The patient holds a small wired controller in the free hand, with a start key and a stop key. Design its case; a separate back closes it. 300 a year, with little money for tooling.

Datum: the middle of the open back, x toward the cord, z toward the keys. The keypad is a self-adhesive foil, 62 x 34 mm and 0.8 mm thick, centred at x 22; its connector, 6 x 11 mm, hangs down inside from its middle. The cord enters the +x end at z 8.5 through a snap-in rubber grommet with a 6 mm neck, made for a 2 mm wall.

The back drops inside the case, is 4 mm thick, and has four 2.9 mm tapping screws at x ±50, y ±14. The controller must suit a weak hand, survive a fall from a table and have no sharp edges.

With little money for tooling, 300 a year is a job for printing. Nylon powder gives a tough PA12 case that should survive a fall, and screws can cut their own threads in it.

The case is 120 x 44 x 15 mm, slim enough for a weak hand to close round. Walls are 2 mm, which is also what the grommet wants. The upright corners are rounded at 8 mm and the top edge at 2 mm. The hand also closes on the outer edge round the open back, and a square edge there would miss the need for no sharp edges. That edge is rounded at 1 mm, which leaves 1 mm of the wall flat. The end away from the cord is bowed by 4 mm, so it can be told by touch.

The keypad lies in a recess 0.6 mm deep with 0.3 mm of room all round, which protects the foil's edge from being peeled. A 7 x 12 mm opening lets its connector through.

Four 6 mm posts with 2.3 mm pilot holes hang from the top and end at z 4, where the back comes to rest on them.

The part in FreeCAD (millimetres):

```python
"""Controller case."""

import math

import FreeCAD as App
import Part
from FreeCAD import Vector

HAND_L = 120
HAND_W = 44
HAND_H = 15
HAND_R = 8
HAND_WALL = 2
HAND_EDGE = 1  # rounds the outer edge at the open back
HAND_SCREWS = [(x, y) for x in (-50, 50) for y in (-14, 14)]
KEYPAD = (62, 34)
KEYPAD_X = 22
HAND_BOW, HAND_BACK, GROMMET_D, CORD_Z = 4, 4, 6, 8.5


def controller_outline(inset=0):
    """The end away from the cord is bowed."""
    bow_r = ((HAND_W / 2) ** 2 + HAND_BOW**2) / (2 * HAND_BOW)
    reach = bow_r - HAND_R  # from the bow's centre to its corners' centres
    y = HAND_W / 2 - HAND_R
    right = HAND_L / 2 - HAND_R
    left = bow_r - HAND_L / 2 - math.sqrt(reach**2 - y**2)
    turn = math.degrees(math.asin(y / reach))

    # each corner's centre, start angle and end angle, counterclockwise
    corners = [
        (left, y, 90, 180 - turn),
        (left, -y, 180 + turn, 270),
        (right, -y, 270, 360),
        (right, y, 0, 90),
    ]
    arcs = []
    for cx, cy, start, end in corners:
        points = []
        for angle in (start, (start + end) / 2, end):
            a = math.radians(angle)
            points.append(Vector(cx, cy, 0) + Vector(math.cos(a), math.sin(a), 0) * (HAND_R - inset))
        arcs.append(points)

    edges = []
    for i, points in enumerate(arcs):
        following = arcs[(i + 1) % 4][0]
        edges.append(Part.Arc(*points).toShape())
        if i == 0:
            bow = Part.Arc(points[2], Vector(inset - HAND_L / 2, 0, 0), following)
            edges.append(bow.toShape())
        else:
            edges.append(Part.LineSegment(points[2], following).toShape())
    return Part.Face(Part.Wire(edges))


part = controller_outline().extrude(Vector(0, 0, HAND_H))
part = part.makeFillet(HAND_WALL, [e for e in part.Edges if e.CenterOfMass.z > HAND_H - 0.01])
part = part.makeFillet(HAND_EDGE, [e for e in part.Edges if e.CenterOfMass.z < 0.01])
part = part.cut(controller_outline(HAND_WALL).extrude(Vector(0, 0, HAND_H - HAND_WALL)))

post_h = HAND_H - HAND_WALL - HAND_BACK
posts = [Part.makeCylinder(3, post_h, Vector(x, y, HAND_BACK)) for x, y in HAND_SCREWS]
holes = [Part.makeCylinder(1.15, post_h, Vector(x, y, HAND_BACK)) for x, y in HAND_SCREWS]
part = part.multiFuse(posts).removeSplitter()
part = part.cut(holes)

keypad_l, keypad_w = KEYPAD[0] + 0.6, KEYPAD[1] + 0.6
recess = Part.makeBox(
    keypad_l, keypad_w, 0.6, Vector(KEYPAD_X - keypad_l / 2, -keypad_w / 2, HAND_H - 0.6)
)
recess = recess.makeFillet(4.3, [e for e in recess.Edges if e.BoundBox.ZLength > 0.3])
part = part.cut(recess)

slot = Part.makeBox(7, 12, 3 * HAND_WALL, Vector(KEYPAD_X - 3.5, -6, HAND_H - 1.5 * HAND_WALL))
part = part.cut(slot)

grommet = Part.makeCylinder(
    GROMMET_D / 2, 2 * HAND_WALL, Vector(HAND_L / 2 - HAND_WALL, 0, CORD_Z), Vector(1, 0, 0)
)
part = part.cut(grommet)

result = part
Part.show(result)
```
